Three thermocouples slide in and out of a vacuum furnace through its water-cooled double wall. Design one port that serves at all three places.

**Places**
- One port is level, in the upright wall. Its outer face lies 35 mm outside the skin.
- Two are upright, in the domed roof where it slopes by 17°. Their faces lie 65 mm outside the skin, measured on the port's axis.
- The wall is of stainless steel and 45 mm thick, square to its skin. The port must reach through it all round. Inside, 180 mm from the skin is free.

**Interfaces**
- A 10 mm probe passes through without touching.
- A gland with an 80 mm flange sits on the outer face, sealed by a 27 x 3 mm O-ring. Three M6 screws on a 64 mm circle enter by 13 mm.
- A jammed probe pulls or pushes with 295 N.

Nine a year.

One length has to suit both an upright wall and a sloping roof, and the roof decides it. There, on the low side of a 40 mm sleeve, the inner skin ends about 119 mm below the port's face. The port is 123 mm long, so about 4 mm still stands proud for the weld. In the upright wall the same port reaches 43 mm into free space, which does no harm.

The 16 mm bore leaves 3 mm all round the probe. The flange is 80 mm across, to match the gland, and 15 mm thick. That takes the screws' 13 mm and leaves 20 mm behind it for welding on the upright wall. The three threads lie outside the O-ring, so they can run right through without leaking. A jam loads each screw with only 295 / 3 = 98 N.

The groove is 2.3 mm deep and squeezes the 3 mm cord by 23%.

The port is turned from 304, which welds to the stainless walls; groove and threads are then milled.

The part in CadQuery (millimetres):

```python
"""Probe port."""

import cadquery as cq

PORT_IN = 88
PORT_FLANGE_Z = 20
PORT_FACE = 35
RING_CORD, RING_GROOVE = 3, (4, 2.3)
PROBE_SLEEVE = 40
PROBE_FLANGE = 80
PROBE_CIRCLE = 64
PROBE_RING = 27
PROBE_WAY = 16


def ring_groove(bore, z):
    """The face groove for an O-ring of that bore."""
    r, (wide, deep) = (bore + RING_CORD) / 2, RING_GROOVE
    return (
        cq.Workplane("XY", origin=(0, 0, z))
        .circle(r + wide / 2)
        .circle(r - wide / 2)
        .extrude(-deep)
    )


def port_sleeve(d, bore, flange, face=PORT_FACE):
    return (
        cq.Workplane("XY", origin=(0, 0, -PORT_IN))
        .circle(d / 2)
        .extrude(PORT_IN + face)
        .union(
            cq.Workplane("XY", origin=(0, 0, PORT_FLANGE_Z))
            .circle(flange / 2)
            .extrude(face - PORT_FLANGE_Z)
        )
        .faces(">Z")
        .workplane(origin=(0, 0, face))
        .hole(bore)
    )


result = (
    port_sleeve(PROBE_SLEEVE, PROBE_WAY, PROBE_FLANGE)
    .faces(">Z")
    .workplane(origin=(0, 0, PORT_FACE))
    .polarArray(PROBE_CIRCLE / 2, 30, 360, 3)
    .hole(6, PORT_FACE - PORT_FLANGE_Z)
    .cut(ring_groove(PROBE_RING, PORT_FACE))
)
```
